The bracket joins a pump to its motor and stands both on the floor, 120 mm below the axis, on two M10 bolts 180 apart. Measured back from the face that takes the pump's 2 mm back plate, it centres that plate (192.4 bore) and the casing's skirt (240 bore, ending at 8.5), both cut flat 114 below the axis, takes eight M6 screws on a 113 radius, the first at 22.5°, and backs the plate, whose flat dry side stands 16 ahead and, inside a radius of about 70, cones back to a pocket that ends at 13; at 30 it meets the motor frame's 120 H7 bore and four M5 tie bolts at 45° on a 64 radius; and it holds a 30 × 7 lip seal from 19 and a 47 × 14 bearing from 27. At 8 bar the screws pull 3.3 kN each and the plate pushes back with 24 kN, the bearing thrusts forward with 0.62 kN, seal leaks must drain, and 20,000 are needed a year.

One piece has to line up the pump, the bearing and the motor, so it is a pressure die casting in A380 with machined seats. The frame's spigot, the bearing's seat and the seal's bore are all cut from the rear in one holding, which keeps them in line.

The bearing's floor at 27 takes the thrust. A rim of 25 mm bore stops the lip seal at 19.

Eight ribs stand 0.3 mm short of the plate's flat, and a ring of about 69 mm radius supports it further in. Two gussets beside each screw carry its pull into the body. Bosses round the screws reach 13 mm back and give the M6 threads 12 mm of hold.

Each foot has a 6 mm sole between gussets and a slot 11 wide, open to the rear. A 20 mm window below the axis and a gap in the backing ring let leaks run out. The rim is cut flat at the bottom to stay off the floor.

CAD program (CadQuery, mm):

```python
"""Bracket. z runs back from the face that takes the back plate, y up from the axis; sizes ending in _X count from the pump's inlet face, 85 ahead."""

from math import atan2, cos, degrees, hypot, pi, radians, sin, tan
import cadquery as cq

AXIS = 120
STOCK = 0.5  # machining stock on the die castings
SHEET = 2  # the flange carries 26 kN at 8 bar
FLANGE_X = 81
FLANGE_R = 122
FLANGE_FLAT = 114
SCREWS = 8
SCREW_R = 113
PLATE_X = 67
PLATE_T = 2
SHOULDER_R = 98.2
CONE_R = 70
BRACKET_X = FLANGE_X + SHEET + PLATE_T
RIM_Z, RIM_BACK, HUB_FRONT, HUB_BACK = 9, 13, 17.5, 43
PILOT_R, REGISTER_R = SHOULDER_R - PLATE_T - 0.2, FLANGE_R - SHEET - 0.3  # with play for the drawn plate and casing
FOOT_IN, FOOT_OUT, FOOT_BACK, FOOT_PITCH, FOOT_SLOT, FOOT_SLOT_Z = 67, 109, 49, 180, 11, 37
FRAME_X = 115
ROD_R = 64
SPIGOT_L = 3.5
SPIGOT_PLAY = 0.02
STATOR_D = 120
BEARING_D = 47
FRONT_BEARING_X = 112
LIP_D = 30
LIP_STOP = 25
FRONT_LIP_X = 104
SEAT_LEAD = 1


def ring(radius, count):
    """Points on a circle, the first half a pitch from the x axis."""
    angles = [(i + 0.5) * 2 * pi / count for i in range(count)]
    return [(radius * cos(a), radius * sin(a)) for a in angles]


SCREW_PLACES = ring(SCREW_R, SCREWS)
ROD_PLACES = ring(ROD_R, 4)


def turned(*corners):
    """A solid of revolution through corners (r, z) or (r, z, radius)."""
    points = [c[:2] for c in corners]
    section = cq.Sketch().polygon([*points, points[0]])
    for r, z, radius in (c for c in corners if len(c) == 3):
        section = section.vertices(cq.selectors.NearestToPointSelector((r, z, 0))).fillet(radius).reset()
    return cq.Workplane("XZ").placeSketch(section).revolve(360, (0, 0, 0), (0, 1, 0))


SEAT_Z, FRONT_BEARING_Z, FRONT_LIP_Z = FRAME_X - BRACKET_X, FRONT_BEARING_X - BRACKET_X, FRONT_LIP_X - BRACKET_X
BRACKET_FRONT = [(LIP_STOP / 2 + 0.2, HUB_FRONT), (19, HUB_FRONT), (19.3, 23, 1.5), (28, 23), (52, 26), (71, 26, 2), (92.5, 1.5, 2), (93.2, -8),
                 (PILOT_R + 0.3, -8), (PILOT_R + 0.6, -STOCK, 0.8), (REGISTER_R + 0.3, -STOCK), (REGISTER_R + 0.6, RIM_Z, 0.8), (FLANGE_R, RIM_Z)]
BRACKET_BACK = [(FLANGE_R - 0.2, RIM_BACK, 1), (117, RIM_BACK), (116.5, 5), (115.5, 4), (96, 4, 2), (73, SEAT_Z + STOCK), (60.5, SEAT_Z + STOCK, 0.8),
                (60.3, SEAT_Z + SPIGOT_L), (57.2, SEAT_Z + SPIGOT_L), (57, 29.5, 1), (52, 29.5), (28.7, 26.8, 1.5), (28, HUB_BACK), (23.2, HUB_BACK),
                (22.6, FRONT_BEARING_Z + STOCK, 0.8), (14.7, FRONT_BEARING_Z + STOCK), (14.2, FRONT_LIP_Z + STOCK, 0.8), (LIP_STOP / 2, FRONT_LIP_Z + STOCK)]
BRACKET_SEATS = STATOR_D, HUB_BACK - SEAT_Z, FRONT_BEARING_Z - SEAT_Z, FRONT_LIP_Z - SEAT_Z
LEAD_RISE = SEAT_LEAD * tan(radians(30))


def seats(bore, mouth, floor, lip):
    """What is cut from the bracket's rear: spigot, H7 bearing seat and seal bore, each with its lead-in."""
    spigot = (bore - SPIGOT_PLAY) / 2
    cuts = [turned((spigot, 0), (80, 0), (80, SPIGOT_L + SEAT_LEAD / 2), (spigot - LEAD_RISE, SPIGOT_L + SEAT_LEAD / 2), (spigot, SPIGOT_L - SEAT_LEAD / 2))]
    for r, top, bottom in ((BEARING_D / 2, mouth, floor), (LIP_D / 2, floor, lip)):
        cuts.append(turned((0, bottom), (r, bottom), (r, top - SEAT_LEAD), (r + LEAD_RISE, top), (0, top)))
    return cuts


def foot():
    # sole and two gussets
    leg = (
        cq.Workplane("XY", origin=(0, 0, RIM_Z))
        .polyline([(FOOT_IN, -AXIS - 1.2), (FOOT_OUT, -AXIS - 1.2), (FOOT_OUT, -47), (FOOT_OUT - 3.5, -47), (FOOT_OUT - 3.5, 6 - AXIS),
                   (FOOT_IN + 3.5, 6 - AXIS), (FOOT_IN + 3.5, -97), (FOOT_IN, -97)])
        .close()
        .extrude(FOOT_BACK - RIM_Z, taper=1)
    )
    slope = (
        cq.Workplane("ZY")
        .polyline([(19, -42), (42, 8 - AXIS), (FOOT_BACK + 1, 7.5 - AXIS), (FOOT_BACK + 1, -42)])
        .close()
        .extrude(FLANGE_R, both=True)
    )
    # for an M10 holding-down bolt
    slot = (
        cq.Sketch()
        .polygon([(-FOOT_SLOT / 2, 0), (FOOT_SLOT / 2, 0), (FOOT_SLOT / 2 + 0.3, 20), (-FOOT_SLOT / 2 - 0.3, 20), (-FOOT_SLOT / 2, 0)])
        .vertices("<Y")
        .fillet(FOOT_SLOT / 2)
        .reset()
    )
    slot_cut = (
        cq.Workplane("XZ", origin=(FOOT_PITCH / 2, 0, FOOT_SLOT_Z - FOOT_SLOT / 2))
        .placeSketch(slot)
        .extrude(2 * AXIS)
    )
    # front wall
    wall = (
        cq.Sketch()
        .polygon([(FOOT_IN + 1, -AXIS), (FOOT_OUT - 1, -AXIS), (FOOT_OUT - 1, -48), (56, -101), (FOOT_IN + 1, 2 - AXIS), (FOOT_IN + 1, -AXIS)])
        .circle(FLANGE_R - 3, mode="s")
    )
    front = cq.Workplane("XY", origin=(0, 0, RIM_Z)).placeSketch(wall).extrude(3.5, taper=2)
    return leg.cut(slope).cut(slot_cut).union(front)


def bracket_window():
    """A leaking seal drains through this hole, which cuts through the foot of the pilot."""
    outline = cq.Sketch().rect(20, 20).vertices().fillet(3).reset()
    return cq.Workplane("XY", origin=(0, -90, -10)).placeSketch(outline).extrude(40, taper=2)


def at_each_screw(body):
    """Copies of body, turned from the x axis to every casing screw."""
    turns = [cq.Location((0, 0, 0), (0, 0, 1), (i + 0.5) * 360 / SCREWS) for i in range(SCREWS)]
    return body.newObject([body.val().moved(t) for t in turns])


def cones(places, z, bottom_r, top_r, height):
    """Upright cones that stand at height z."""
    return cq.Workplane("XY").newObject(
        [cq.Solid.makeCone(bottom_r, top_r, height, cq.Vector(x, y, z), cq.Vector(0, 0, 1)) for x, y in places]
    )


def joins_rib(edge):
    """Whether an edge lies where a rib meets the turned body."""
    c = edge.Center()
    r = hypot(c.x, c.y)
    pitch = 360 / SCREWS
    off_rib = degrees(atan2(c.y, c.x)) % pitch - pitch / 2
    return abs(off_rib) < 6 and 22 < r < 97 and c.z > -8.1 and (c.z > 22 or r > 72)


def bracket_casting():
    # backs the plate against the pressure
    crest = PLATE_X + PLATE_T + 0.3 - BRACKET_X
    rib_side = (
        cq.Workplane("XZ")
        .polyline([(23, 24), (24.5, 1.7), (CONE_R + 1, crest), (92, crest), (96, 1), (72, 28), (52, 28)])
        .close()
        .extrude(3, both=True)
    )
    rib = cq.Workplane("YX", origin=(57, 0, SEAT_Z)).rect(3.6, 76).extrude(48, taper=1).intersect(rib_side)

    # the plate comes to rest on this ring after 0.2; its gap lets leaks drain
    gap = cq.Workplane("YX", origin=(0, -CONE_R, 29)).rect(12, 8).extrude(48, taper=-1.5)
    backing = turned((67.9, -14.8), (70.1, -15.4), (70.9, 28), (67.1, 28)).cut(gap)

    # carry a casing screw's 3.3 kN at 8 bar
    gusset_side = (
        cq.Workplane("XZ")
        .polyline([(75, 26), (95, 3), (118, 3), (118, 10), (85, 26)])
        .close()
        .extrude(10, both=True)
    )
    gussets = (
        cq.Workplane("XY", origin=(0, 0, 3))
        .pushPoints([(96, -5.5), (96, 5.5)])
        .rect(50, 4.2)
        .extrude(24, taper=1.5)
        .intersect(gusset_side)
    )

    # the rim follows the flange's flat
    rim = cq.Workplane("XY", origin=(0, 2 - FLANGE_FLAT, 3)).rect(80, 6).extrude(RIM_BACK - 3, taper=2)
    flat = (
        cq.Workplane("XY")
        .box(110, 20, 60)
        .translate((0, -10, 0))
        .rotate((0, 0, 0), (1, 0, 0), 2)
        .translate((0, -FLANGE_FLAT, 0))
    )
    casting = turned(*BRACKET_FRONT, *BRACKET_BACK).union(rim).cut(flat)
    casting = casting.union(at_each_screw(rib)).edges().filter(joins_rib).fillet(1)
    leg = foot()
    return (
        casting.union(at_each_screw(gussets))
        .union(backing)
        .union(cones(SCREW_PLACES, 3, 7, 6.5, RIM_BACK - 3))
        .union(cones(ROD_PLACES, HUB_FRONT, 5, 5.5, 9.5))
        # cored leads for the drills
        .cut(cones(SCREW_PLACES, -1, 2.35, 2, RIM_BACK + 1))
        .cut(cones(ROD_PLACES, HUB_FRONT, 1.9, 1.5, 11))
        .cut(bracket_window())
        .union(leg)
        .union(leg.mirror("YZ"))
    )


bracket = bracket_casting().cut(
    turned((PILOT_R, -20), (130, -20), (130, RIM_Z), (REGISTER_R, RIM_Z), (REGISTER_R, SEAT_LEAD), (REGISTER_R - LEAD_RISE, 0),
           (PILOT_R, 0))
)
for seat in seats(*BRACKET_SEATS):
    bracket = bracket.cut(seat.translate((0, 0, SEAT_Z)))
bracket = bracket.cut(cq.Workplane("XY").pushPoints(SCREW_PLACES).circle(3).extrude(RIM_BACK, both=True))  # M6
bracket = bracket.cut(cq.Workplane("XY").pushPoints(ROD_PLACES).circle(2.5).extrude(HUB_BACK, both=True))  # M5
# the soles are milled to the axis height
bracket = bracket.cut(cq.Workplane("XY").box(2 * FLANGE_R, 20, 120).translate((0, -AXIS - 10, 0)))

result = bracket
```
